The middle shaft of a two-stage spur gearbox for a robot's wheel receives up to 2.5 N m at 724 rpm from a 90-tooth gear and passes it to an 80-tooth gear of module 1, 12 mm wide, at 50 mm centres; 300 are made a year and they run in grease. Measured inward from the case's joint plane, the driven gear lies from 2 to 14 mm, and the 90-tooth gear, 8 mm wide with a 12 mm bore chamfered 0.5 at both ends, starts at 16. Two 608 bearings, bore 8, width 7 and inner ring 12.5 across, have their near faces at the plane and 26 mm inside it.

The 50 mm centres and 80 teeth leave 20 teeth for this shaft's pinion. Its root is 17.5 across, so I cut it directly on the shaft and save a joint. The teeth run from 1 to 16 inside the plane and overlap the mating gear on both sides.

At 2.5 N m the teeth carry 250 N, about 65 MPa in bending. The shaft is turned from 42CrMo4, hobbed and hardened; then both journals and the gear's seat are ground in one setting, between centres. Without centre holes the journals, on either side of the pinion, would take two settings; so each end has one of 60 degrees, 2 mm with a 4.25 mm mouth and 4 mm deep.

The 90-tooth gear is pressed on a 12.04 seat against the pinion's end. By the thick-ring formula, 0.04 of interference gives about 330 MPa, which over the 7 mm between the bore's chamfers holds some 63 N m at friction 0.12, so no key is needed. Short 12 mm shoulders meet the bearings' inner rings only. A 0.5 fillet between the seat and the pinion guards against quench cracks. The other three inner corners would invite them too if they were sharp: the one on the pinion's other side has a fillet of 0.3, and those at the journals 0.2, which clears the bearings' 0.3 corners.

The part in CadQuery (millimetres):

```python
"""Layshaft. z = 0 is the case's joint plane, and inward is -z."""

import math
import cadquery as cq

LEAD_IN = 0.5
PRESS = 0.02
K6 = 0.006
MODULE_2 = 1
LAY_TEETH = 20
BACKLASH = 0.06
CASE_H = 40
CASE_ROOM = 26
LAY_BEARING = (8, 22, 7, 12.5)
FIRST_W = 8
FIRST_Z = -24
LAY_SEAT = 12
CENTRE_HOLE = (2, 4.25, 4)  # drill, mouth and depth


def polar(centre, radius, angle):
    return (centre[0] + radius * math.cos(math.radians(angle)), centre[1] + radius * math.sin(math.radians(angle)))


def turned(points):
    """A body of revolution about z, from its half section (radius, z)."""
    return cq.Workplane("XZ").polyline(points).close().revolve(360, (0, 0), (0, 1))


def stepped(start, steps):
    """The outline (radius, z) of a shaft from its steps (diameter, end), with a lead-in on each end and shoulder."""
    points, z = [], start
    for k, (d, end) in enumerate(steps):
        before, after = steps[k - 1][0] if k else 0, steps[k + 1][0] if k + 1 < len(steps) else 0
        points += [(d / 2 - LEAD_IN, z), (d / 2, z + LEAD_IN)] if d - before > 3 * LEAD_IN else [(d / 2, z)]
        points += [(d / 2, end - LEAD_IN), (d / 2 - LEAD_IN, end)] if d - after > 3 * LEAD_IN else [(d / 2, end)]
        z = end
    return points


def teeth(module, count):
    """A spur gear's outline, 20 degree involute, with a tooth on +x."""
    pitch, angle = module * count / 2, math.radians(20)
    base, root, tip = pitch * math.cos(angle), pitch - 1.25 * module, pitch + module
    foot = max(base, root)

    def flank(r, side, k):
        roll = math.acos(min(base / r, 1))
        half = (math.pi * module / 2 - BACKLASH) / (2 * pitch) + math.tan(angle) - angle - math.tan(roll) + roll
        return polar((0, 0), r, 360 * k / count + side * math.degrees(half))

    outline = cq.Workplane("XY").moveTo(*flank(root, -1, 0))
    for k in range(count):
        if foot > root:
            outline = outline.lineTo(*flank(foot, -1, k))
        outline = (
            outline.threePointArc(flank(pitch, -1, k), flank(tip, -1, k))
            .threePointArc(polar((0, 0), tip, 360 * k / count), flank(tip, 1, k))
            .threePointArc(flank(pitch, 1, k), flank(foot, 1, k))
        )
        if foot > root:
            outline = outline.lineTo(*flank(root, 1, k))
        outline = outline.threePointArc(polar((0, 0), root, 360 * (k + 0.5) / count), flank(root, -1, k + 1))
    return outline.close()


LAY_START, LAY_TEETH_SPAN = -CASE_ROOM - LAY_BEARING[2], (FIRST_Z + FIRST_W, -1)
LAY_STEPS = ((LAY_BEARING[0] + K6, -CASE_ROOM), (LAY_SEAT + 2 * PRESS, LAY_TEETH_SPAN[0]), (MODULE_2 * (LAY_TEETH + 2), LAY_TEETH_SPAN[1]),
             (LAY_SEAT, 0), (LAY_BEARING[0] + K6, LAY_BEARING[2]))

shaft = turned([(0, LAY_START), *stepped(LAY_START, LAY_STEPS), (0, LAY_STEPS[-1][1])])
for z, r in ((-CASE_ROOM, 0.2), (LAY_TEETH_SPAN[0], LEAD_IN), (LAY_TEETH_SPAN[1], 0.3), (0, 0.2)):  # against quench cracks
    shoulder = shaft.edges("%CIRCLE").filter(lambda e: abs(e.Center().z - z) < 0.1)
    shaft = shoulder.sort(lambda e: e.radius())[0].fillet(r)
shaft = shaft.intersect(teeth(MODULE_2, LAY_TEETH).extrude(CASE_H, both=True))
for end in (">Z", "<Z"):  # for grinding between centres
    shaft = shaft.faces(end).workplane(origin=(0, 0, 0)).cskHole(CENTRE_HOLE[0], CENTRE_HOLE[1], 60, depth=CENTRE_HOLE[2])

result = shaft
```
